Small units stand 28 mm above a steel deck, or above the cover over it, on posts, each with an M4 screw down its middle. The most demanding is an aluminium block held at 37 °C, about 17 K over the deck, which should lose as little heat as possible through its two posts. Its screws are 7 mm from the block's ends; on another unit two posts stand only 16 mm apart. The screw may clamp with 1 kN. Splashes of water and buffer occur. With five in each machine, 3000 are used a year.

The post must carry the screw's clamping force and still be a poor heat path. Acetal does both, doesn't swell noticeably in water, and turns cleanly from bar.

It is a plain sleeve, 28 mm long and 12 mm across, with a 4.5 mm bore for the screw. That leaves 97 mm² of section, so 1 kN presses with about 10 MPa. At 0.31 W/m K, one post passes 0.31 × 97e-6 / 0.028 × 17 = 0.02 W; the same post in aluminium would pass about 10 W. The steel screw inside passes more than the acetal, some 0.3 W.

Twelve millimetres is also what fits: it stays 1 mm inside the block's end, and leaves 4 mm between the two closest posts. With no thread and no right way up, one part serves all five places.

The model, in build123d:

```python
"""Insulating post."""

from build123d import *

WAY = {"+X": (1, 0, 0), "-X": (-1, 0, 0), "+Y": (0, 1, 0), "-Y": (0, -1, 0), "+Z": (0, 0, 1), "-Z": (0, 0, -1)}
CLEAR = {2: 2.4, 2.5: 2.9, 3: 3.4, 4: 4.5, 5: 5.5, 6: 6.6}  # clearance holes
DECK_Z = (99, 105)
STATION_Z = 133
ADD = Mode.ADD
CUT = Mode.SUBTRACT


def disc(diameter, at=(0, 0)):
    return Pos(*at) * Face(Wire.make_circle(diameter / 2))


def prism(axis, sketches, start, end, mode=ADD):
    """Extrudes sketches along an axis; their u and v are the two other axes, in the order x, y, z."""
    plane = {"X": Plane.YZ.offset(start), "Y": Plane.XZ.offset(-start), "Z": Plane.XY.offset(start)}[axis]
    faces = [plane * s for s in (sketches if isinstance(sketches, list) else [sketches])]
    extrude(faces, amount=abs(end - start), dir=WAY[("+" if end > start else "-") + axis], mode=mode)


def holes(axis, diameter, spots, start, end):
    prism(axis, [disc(diameter, spot) for spot in spots], start, end, CUT)


diameter = 12
bore = CLEAR[4]
length = STATION_Z - DECK_Z[1]

with BuildPart() as ring:
    prism("Z", disc(diameter), 0, length)
    holes("Z", bore, [(0, 0)], 0, length)

result = ring.part
```
